- Turns a piston's stroke into equal radial motion of three gripper jaws, at 30°, 150° and 270°. It pushes them open and pulls them shut.
- Heights count from the floor of the jaw guides; jaws closed, wedge lowered.
- Jaws: each has a T-slot sloping inward and up at 45°. Its floor meets height 0 at radius 71. It is 30.2 wide and 10 deep; its mouth is 18.2 wide through an 11.5 lip. Root radius 1.
- Body: a well 11 deep, 36 wide, reaches radius 84 under each jaw. A cover lies at 48.5.
- Travel 35.1 upward.
- A 50.06 guide ring and an O-ring surround the stem. The piston's 50 mm seat is at −67, with an M16 screw and a 4 mm pin at radius 20, at 90°.
- 32 kN down, 34 kN up, two million times, greased; 150 a year.

Two million pulls through small hooks call for a hard skin on a tough core: 16MnCr5, with the stem turned, the arms milled, then case hardened and ground.

The arms are 22.5 mm high. Lying 1 mm above the well and rising 35.1 mm, they stop 0.9 mm under the cover. Lowered, only 12.5 mm of that height is inside the jaws. Each hook then carries 32.3/3 x 1.41 = 15.2 kN on two strips 4.9 x 17.7 mm, a mean of about 88 MPa.

Each T-head is 28 mm wide on a 14 mm web, with 0.035 mm of play on its pushing and pulling faces. The roots behind it have R2, because each grip bends them. The web is narrow enough for these roots to clear the jaw's edges.

The stem measures 49.96 mm, with a slim lead-in to pass the O-ring. Its end holds the M16 thread, a face-seal groove and the pin's hole.

The part in CadQuery (millimetres):

```python
"""Wedge. z = 0 is the underside of the arms, 10 below the guides' floor when lowered; the stem points down.

FLOOR_Z, WELL_Z, PISTON_Z and WEDGE_Z count from the gripper's mounting face, 94 below the guides' floor;
STEM_SEAT_Z counts from the piston's underside, which lies at PISTON_Z.
"""

import math
import cadquery as cq

DRILL_POINT = 140
THREAD_LEAD_IN = 0.2
WEDGE_ANGLE = 45
JAW_ANGLES = (270, 150, 30)
FLOOR_Z = 94
WELL_Z = 83
PISTON_Z = 11
STEM_SEAT_Z = 16
PIN_R = 20
HOOK_X = 71  # radius where the floor of the closed jaw's T-slot meets the guide's floor
HOOK_T, LIP_DEPTH = 10, 21.5
HOOK_W, WEB_W = 28, 14
HOOK_PLAY = 0.035  # on each face; pushing and pulling faces are ground in wedge and jaws
WEB_ROOT_R = 2
LIP_ROOM = 0.5
HOOK_LEAD_IN = 1  # under the tip of each T-head
WEDGE_Z, WEDGE_H, WEDGE_END, WEDGE_BLEND_R = WELL_Z + 1, 22.5, 70, 66
STEM_D, STEM_ROOT_R = 49.96, 1
STEM_L = WEDGE_Z - PISTON_Z - STEM_SEAT_Z
STEM_LEAD_IN = (1, 2)  # across and along, to pass the seal
STEM_THREAD = (16, 14, 30, 36)  # diameter, core, depth of thread, depth of drill
FACE_RING = (24, 2.5)
FACE_GROOVE_W, FACE_GROOVE_DEPTH, FACE_GROOVE_R = 3.4, 1.9, 0.5  # in the stem's end
PIN_PRESS_D, PIN_HOLE_DEPTH = 3.98, 8  # ground, for a 4 m6 pin


def point_length(d):
    return d / 2 / math.tan(math.radians(DRILL_POINT / 2))


def turned(profile):
    """A solid of revolution about z from its (radius, z) corners."""
    return cq.Workplane("XZ").polyline(profile).close().revolve(360, (0, 0, 0), (0, 1, 0))


def drilled(d, depth, lead_in):
    """The room of a blind hole that runs up from z = 0 and ends in the drill's point."""
    return turned([(0, 0), (d / 2 + lead_in, 0), (d / 2, lead_in), (d / 2, depth), (0, depth + point_length(d))])


def tapped(d, core, thread, drill):
    """The room of a tapped hole that runs up from z = 0."""
    return turned([(0, 0), (d / 2 + THREAD_LEAD_IN, 0), (d / 2, THREAD_LEAD_IN), (d / 2, thread), (core / 2, thread),
                   (core / 2, drill), (0, drill + point_length(core))])


# A star with one arm along each jaw
wedge = (
    cq.Workplane("XY")
    .polarArray(0, JAW_ANGLES[0], 360, 3)
    .box(WEDGE_END, HOOK_W, WEDGE_H, centered=(False, True, False))
    .edges("|Z")
    .edges(cq.selectors.BoxSelector((-HOOK_W, -HOOK_W, 0), (HOOK_W, HOOK_W, WEDGE_H)))
    .fillet(WEDGE_BLEND_R)
)

# Each arm: a sloping face, and a groove in each flank that leaves a T-head
# Square to the run of a hook that lies along +x: x across it, y the depth from the T-slot's floor
a = math.radians(WEDGE_ANGLE)
slope_plane = cq.Plane(origin=(HOOK_X, 0, FLOOR_Z - WEDGE_Z), xDir=(0, 1, 0), normal=(-math.sin(a), 0, math.cos(a)))
slope = (
    cq.Workplane(slope_plane)
    .center(0, HOOK_PLAY - WEDGE_H / 2)
    .rect(2 * HOOK_W, WEDGE_H)
    .extrude(WEDGE_END, both=True)
)
flank_top, flank_bottom = HOOK_T - HOOK_PLAY, LIP_DEPTH + LIP_ROOM
flank_section = (
    cq.Sketch()
    .push([(side * WEB_W, (flank_top + flank_bottom) / 2) for side in (1, -1)])
    .rect(WEB_W, flank_bottom - flank_top)
    .reset()
    .vertices()
    .fillet(WEB_ROOT_R)
)
flanks = cq.Workplane(slope_plane).placeSketch(flank_section).extrude(WEDGE_END, both=True)
lead_ins = (
    cq.Workplane("YZ", origin=(WEDGE_END, 0, 0))
    .pushPoints([(side * HOOK_W / 2, 0) for side in (1, -1)])
    .polygon(4, 2 * HOOK_LEAD_IN)
    .extrude(-HOOK_T)
)
for angle in JAW_ANGLES:
    for room in (slope, flanks, lead_ins):
        wedge = wedge.cut(room.rotate((0, 0, 0), (0, 0, 1), angle))

# Stem; in its end the groove for the face seal, the thread and the pin's hole
stem, groove = STEM_D / 2, (sum(FACE_RING) - FACE_GROOVE_W) / 2
end = -STEM_L
wedge = (
    wedge.union(turned([(0, 0), (stem, 0), (stem, end + STEM_LEAD_IN[1]), (stem - STEM_LEAD_IN[0], end), (0, end)]))
    .edges(cq.selectors.NearestToPointSelector((0, 0, 0)))
    .fillet(STEM_ROOT_R)
)
face_groove = (
    cq.Workplane("XY", origin=(0, 0, end))
    .circle(groove + FACE_GROOVE_W)
    .circle(groove)
    .extrude(FACE_GROOVE_DEPTH)
    .faces(">Z")
    .edges()
    .fillet(FACE_GROOVE_R)
)
wedge = (
    wedge.cut(face_groove)
    .cut(tapped(*STEM_THREAD).translate((0, 0, end)))
    .cut(drilled(PIN_PRESS_D, PIN_HOLE_DEPTH, THREAD_LEAD_IN).translate((0, PIN_R, end)))
)

result = wedge
```
